Each large door of a mist collector has a welded frame with two of these uprights, and there are two such doors on each of 60 machines, so 240 are needed a year. The upright fits between a top and a bottom rail that are 1,190 mm apart; both are box tubes 45 wide and 30 deep. It carries an inner skin on its back and an outer skin along its inner edge, and on one side of the door two hinge sockets, 480 above and below its middle. Suction pulls the shut door inward. In the worst case three cross members each press on the upright with 860 N, at its middle and 300 to either side. The door bears on the wall at its corner screws, 617.5 from the middle.

The upright is a beam in bending, and it should end flush with the rails. I saw it from the same box tube, 45 x 30 with a 2 mm wall, to 1,190 long with square ends.

Each end carries 1,290 N. The moment at the middle is 1,290 x 617.5 - 860 x 300 = 539,000 N mm. Bent across its 30 mm depth, the tube has a section modulus of about 2,650 mm³, which gives 203 N/mm² against 235 for S235. That is close, but it leaves out the welded skins and the door seal, which both help.

No holes are drilled in it, so the full section works at the middle. The 45 mm side gives the inner skin a wide seat. It is powder coated with the finished door.

CAD program (CadQuery, mm):

```python
"""Cartridge door stile."""

import cadquery as cq

TUBE_CORNER = 1.5  # outside radius of box tube, in walls
CARTRIDGE_DOOR_H = 1280
BORDER = 45
DOOR_TUBE = 30
DOOR_TUBE_WALL = 2


def box_tube(w, h, wall, length):
    """Rectangular tube along x, lying on z = 0."""
    outer = (
        cq.Workplane("XY")
        .box(length, w, h, centered=(True, True, False))
        .edges("|X")
        .fillet(TUBE_CORNER * wall)
    )
    inner = (
        cq.Workplane("XY", origin=(0, 0, wall))
        .box(length, w - 2 * wall, h - 2 * wall, centered=(True, True, False))
        .edges("|X")
        .fillet((TUBE_CORNER - 1) * wall)
    )
    return outer.cut(inner)


door_h = CARTRIDGE_DOOR_H

result = box_tube(BORDER, DOOR_TUBE, DOOR_TUBE_WALL, door_h - 2 * BORDER)
```
